The top plate of a screw lift ties its two guide rods together, holds the screw's upper bearing and carries the motor. Heights count from its underside; x and y from the screw's axis, y to the rear.

- Rods: 20 mm, at x = ±56, ending at height 3, each with an M8 thread 15 mm deep in its end. They press sideways with up to 370 N.
- Bearing 6001 (12 x 28 x 8 mm) from height 12 to 20. The screw below it is 16 mm thick and can push up with 2500 N.
- Motor mount: stands at height 20, over the bearing's outer race, on four M4 screws in a 48 mm square, which reach 8 mm in. Torque is up to 6 N·m.
- Upper stop: a 6 mm pin on the carriage strikes the underside at x = -27, y = 20, with up to 1.9 kN.
- Switch strip: one M4 screw at height 10, on a face at y = -30.
- Room air, 20 a year.

The plate keeps rods, screw and motor in line, so their places are bored into one piece. It is milled from 6061, 152 x 60 x 20 mm.

- **Rods:** seats of 20.02 mm, 3 mm deep, locate the ends and take the side force at 370/(20 x 3) = 6 MPa. An M8 screw in a counterbore clamps each rod through 8 mm of metal.
- **Bearing:** a 27.98 mm press seat, 8 mm deep from above. The hole below it is 23 mm, which leaves a ledge under the outer race and 3.5 mm round the 16 mm screw.
- **Motor:** four blind M4 threads, 10 mm deep. The mount holds the bearing down, so each screw takes up to 2500/4 = 625 N.
- **Bending:** those screws pull 32 mm inside the rods, which gives 1250 N x 0.032 m = 40 N·m. At the bearing, the weakest section, that acts on about 32 x 20²/6 = 2130 mm³: 19 MPa. The stop pin alone gives 13.
- **Strip:** one M4 thread in the front edge.

The part in FreeCAD (millimetres):

```python
"""Lift top."""

from math import radians, tan
import FreeCAD as App
import Part
from FreeCAD import Vector

ROOF_TOP = 1290
ROD_SPAN = 112
TOWER_W, TOWER_D, TOWER_BASE_H, TOWER_TOP_Z, TOWER_TOP_T = 152, 60, 50, 1572, 20
TOWER_BASE_TOP = ROOF_TOP + TOWER_BASE_H
ROD_SEAT = 20.02
ROD_SUNK = 3
SCREW_BEARING_SEAT = 27.98
LANTERN_SCREWS = 48
STRIP_SCREWS = (TOWER_BASE_TOP - 12, TOWER_TOP_Z + 10)
CLEAR = {3: 3.4, 4: 4.5, 5: 5.5, 6: 6.6, 8: 9, 10: 11}
COARSE = {3: 0.5, 4: 0.7, 5: 0.8, 6: 1, 8: 1.25, 10: 1.5, 12: 1.75}
TAP_DRILL = {3: 2.5, 4: 3.3, 5: 4.2, 6: 5, 8: 6.8, 10: 8.5, 12: 10.2}
DRILL_POINT = tan(radians(20)) / 2


def corners(w, h, centre=(0, 0)):
    """Four points of a rectangle, or two if one side is nil."""
    return sorted({(centre[0] + i * w / 2, centre[1] + j * h / 2) for i in (-1, 1) for j in (-1, 1)})


def level(z):
    return App.Placement(Vector(0, 0, z), App.Rotation())


def drill(part, d, z, at=((0, 0),)):
    return part.cut([Part.makeCylinder(d / 2, z[1] - z[0], Vector(x, y, z[0])) for x, y in at])


def blind_hole(d, depth, core, end):
    down = Vector(0, 0, -1)
    thread = Part.makeCylinder(d / 2, depth, Vector(0, 0, 0), down)
    drilled = Part.makeCylinder(core / 2, end - depth, Vector(0, 0, -depth), down)
    point = Part.makeCone(core / 2, 0, DRILL_POINT * core, Vector(0, 0, -end), down)
    return thread.multiFuse([drilled, point])


def tap(part, d, depth, at, on):
    """Blind threads in a face that looks along the placement's z; the core hole goes two pitches deeper."""
    hole = blind_hole(d, depth, TAP_DRILL[d], depth + 2 * COARSE[d])
    places = [on * App.Placement(Vector(x, y, 0), App.Rotation()) for x, y in at]
    return part.cut([hole.transformed(place.toMatrix()) for place in places])


def lead_in(part, d, z, at=((0, 0),), size=0.5):
    """Chamfers the mouths of holes in a face that looks up."""
    return part.cut([Part.makeCone(d / 2, d / 2 + size, size, Vector(x, y, z - size)) for x, y in at])


RODS = corners(ROD_SPAN, 0)

top = TOWER_TOP_T
plate = Part.makeBox(TOWER_W, TOWER_D, top, Vector(-TOWER_W / 2, -TOWER_D / 2, 0))
plate = plate.makeChamfer(3, [e for e in plate.Edges if e.BoundBox.ZLength > top / 2])
plate = drill(plate, ROD_SEAT, (0, ROD_SUNK), RODS)
plate = drill(plate, CLEAR[8], (0, top), RODS)
plate = drill(plate, 14, (top - 9, top), RODS)
plate = drill(plate, 23, (0, top))
plate = drill(plate, SCREW_BEARING_SEAT, (top - 8, top))
plate = lead_in(plate, SCREW_BEARING_SEAT, top)
plate = tap(plate, 4, 10, corners(LANTERN_SCREWS, LANTERN_SCREWS), level(top))
front = App.Placement(Vector(0, -TOWER_D / 2, 0), App.Rotation(Vector(1, 0, 0), 90))
plate = tap(plate, 4, 9, [(0, STRIP_SCREWS[1] - TOWER_TOP_Z)], front)

result = plate.removeSplitter()
Part.show(result)
```
